- Covers the electrics and pump motor of a benchtop chiller. People may also lift the full machine, 427 N, by it.
- Datum: bench level, middle of the cabinet's front; x right, y back, z up, in mm. The hood spans z 377 to 545 and is 310 wide.
- Waist: side faces x ±141, each with four lugs of diameter 7.1 at y 80, 190, 300, 410. They reach x ±147.5; undersides z 378.5.
- Bezel in front: its rear edge leans back 10° from y 30 at z 377. Its screw bosses point straight back and end at y 60 (x -130, -40, 130, z 532) and y 36.7 (x ±146, z 405).
- Back panel and rear frame: M4 from behind at x ±141.5, z 440, 469, 498, on y 470.
- Filling seal: 136 x 106, corners 26, about y 192 in the top.
- While being fitted, the hood may stand 15 forward of its place.
- Wiped with 70% ethanol. 2,000 a year.

Since the machine may be lifted by its hood, the lower edges turn inward as 13.5 mm lips that catch under the waist's eight lugs: 427 / 8 = 53 N at each. Notches 10 mm long lie 15 mm behind the lugs' final places. The hood is lowered 15 mm forward, then slid back until solid lip lies under every lug.

It is 1 mm stainless 304, laser-cut and bent, which stands wiping with ethanol unpainted. The long bends have an outside radius of 6 mm.

The front edge leans 10° and leaves 0.5 mm to the bezel. A flange hangs from the top for the three upper screws. The two lower ones need more: flanges along the leaning edge would set them askew to the bosses, so each ends in a small upright finger.

Rear flanges, 22 mm wide and 80 mm high, have 5.4 mm holes for clinch nuts, because 1 mm sheet is too thin for M4 threads. The top has the opening for the filling seal.

The part in CadQuery (millimetres):

```python
"""Hood."""

from math import cos, radians, sin
import cadquery as cq

WIDTH = 310
TOP = 545
HOOD_Z = 377
CORNER_R = 6
WAIST_X = 141
SKIN_REAR = 470
SEAM = 0.5
SKIN = 1
SHEET = 1.5
LUG_D, LUG_L, LUG_YS, HOOD_SLIDE = 7.1, 8, range(80, 411, 110), 15  # the hood's lips slide under lugs, which bear the unit when it is lifted
CLINCH = {3: (4.2, 6.3, 1.5), 4: (5.4, 7.9, 2), 6: (8.7, 11, 4)}  # hole, body, height
LEAN, BEZEL_D = 10, 30
RIGHT = (1, 0, 0)
FACE = cq.Plane((0, 0, HOOD_Z), RIGHT, (0, -cos(radians(LEAN)), sin(radians(LEAN))))
HOOD_FRONT = 60
HOOD_SEAM = cq.Plane(FACE.toWorldCoords((0, 0, -(BEZEL_D + SEAM) * cos(radians(LEAN)))), RIGHT, FACE.zDir)  # the hood's front edge
CHEEK_AT, CHEEK_L = 44, 50  # flanges of that edge, each with an upright finger that holds the bezel's lower end
FINGER = HOOD_SEAM.toWorldCoords((0, CHEEK_AT - 3))
LID_Y = 192
FILL_W = 136
FILL_D = 106
FILL_R = 26


def level(z):
    return cq.Workplane("XY", origin=(0, 0, z))


def front(y):
    """Sketches in x and z; faces the front."""
    return cq.Workplane("XZ", origin=(0, y, 0))


def side(x):
    """Sketches in y and z; faces right."""
    return cq.Workplane("YZ", origin=(x, 0, 0))


FRAME_SCREWS = [(x, z) for x in (-141.5, 141.5) for z in (440, 498)]
HOOD_SCREWS = [(x, 469) for x in (-141.5, 141.5)]  # on toothed washers: they earth the hood
BEZEL_SCREWS = [(x, 532) for x in (-130, -40, 130)]
CHEEK_SCREWS = [(x, FINGER.z - 7) for x in (-146, 146)]


def strip(plane, corners, length, t):
    """Sheet with one bend to the left. The corners run along its outer face with the metal on their left."""
    a, bend, b = [cq.Vector(*c) for c in corners]
    ways = [(bend - a).normalized(), (b - bend).normalized()]
    start, end = [cq.Vector(-w.y, w.x) for w in ways]
    inner = bend + (start + end) * (t / (1 + start.dot(end)))
    profile = (
        cq.Sketch()
        .polygon([a, bend, b, b + end * t, inner, a + start * t, a])
        .vertices(cq.selectors.NearestToPointSelector(bend.toTuple()))
        .fillet(2 * t)
        .reset()
        .vertices(cq.selectors.NearestToPointSelector(inner.toTuple()))
        .fillet(t)
        .reset()
    )
    return plane.placeSketch(profile).extrude(length)


def pierce(y, places, d, depth=5):
    return front(y).pushPoints(places).circle(d / 2).extrude(depth, both=True)


def block(xs, ys, zs):
    spans = (xs, ys, zs)
    return cq.Workplane("XY").box(*[b - a for a, b in spans]).translate(tuple(sum(span) / 2 for span in spans))


x, lip = WIDTH / 2, WAIST_X + SEAM
hood = (
    block((-x, x), (0, SKIN_REAR), (HOOD_Z, TOP))
    .edges("|Y")
    .fillet(CORNER_R)
    .cut(
        block((SKIN - x, x - SKIN), (0, SKIN_REAR), (HOOD_Z + SKIN, TOP - SKIN))
        .edges("|Y")
        .fillet(CORNER_R - SKIN)
    )
    .cut(block((-lip, lip), (0, SKIN_REAR), (HOOD_Z, HOOD_Z + 2 * SKIN)))
    .cut(cq.Workplane(HOOD_SEAM).rect(2 * WIDTH, 2 * WIDTH).extrude(100))
)

# flanges and their reliefs
hood = (
    hood.cut(block((-140, 140), (HOOD_FRONT - 1, HOOD_FRONT + 2.6), (TOP - 2, TOP)))
    .union(strip(side(-139), [(HOOD_FRONT + 4, TOP), (HOOD_FRONT, TOP), (HOOD_FRONT, 524)], 278, SKIN))
    .cut(block((-x, x), (SKIN_REAR - 2.6, SKIN_REAR), (427, 509)))
    .cut(cq.Workplane(HOOD_SEAM).center(0, CHEEK_AT + CHEEK_L / 2).box(WIDTH, CHEEK_L + 2, 5.2))
)
cheek = cq.Workplane(cq.Plane(HOOD_SEAM.toWorldCoords((0, CHEEK_AT)), RIGHT, HOOD_SEAM.yDir))
finger = [(p.y, p.z) for p in (HOOD_SEAM.toWorldCoords((0, CHEEK_AT + 2)), FINGER, FINGER - cq.Vector(0, 0, 13))]
for flange in (
    strip(level(428), [(x, SKIN_REAR - 4), (x, SKIN_REAR), (133, SKIN_REAR)], 80, SKIN),
    strip(cheek, [(lip + SEAM, 0), (x, 0), (x, 4)], CHEEK_L, SKIN),
    strip(side(lip + SEAM), finger, 9, SKIN),
):
    hood = hood.union(flange).union(flange.mirror("YZ"))

# notches that pass the lugs
hood = hood.cut(
    level(HOOD_Z)
    .pushPoints([(0, y + HOOD_SLIDE) for y in LUG_YS])
    .box(2 * (WAIST_X - SHEET + LUG_L + 1), LUG_D + 3, 4)
)
hood = hood.cut(
    level(TOP).center(0, LID_Y).rect(FILL_W, FILL_D).extrude(-SKIN).edges("|Z").fillet(FILL_R)
)
hood = (
    hood.cut(pierce(HOOD_FRONT, BEZEL_SCREWS, 4))
    .cut(pierce(FINGER.y, CHEEK_SCREWS, 4))
    .cut(pierce(SKIN_REAR, FRAME_SCREWS + HOOD_SCREWS, CLINCH[4][0]))
)

result = hood
```
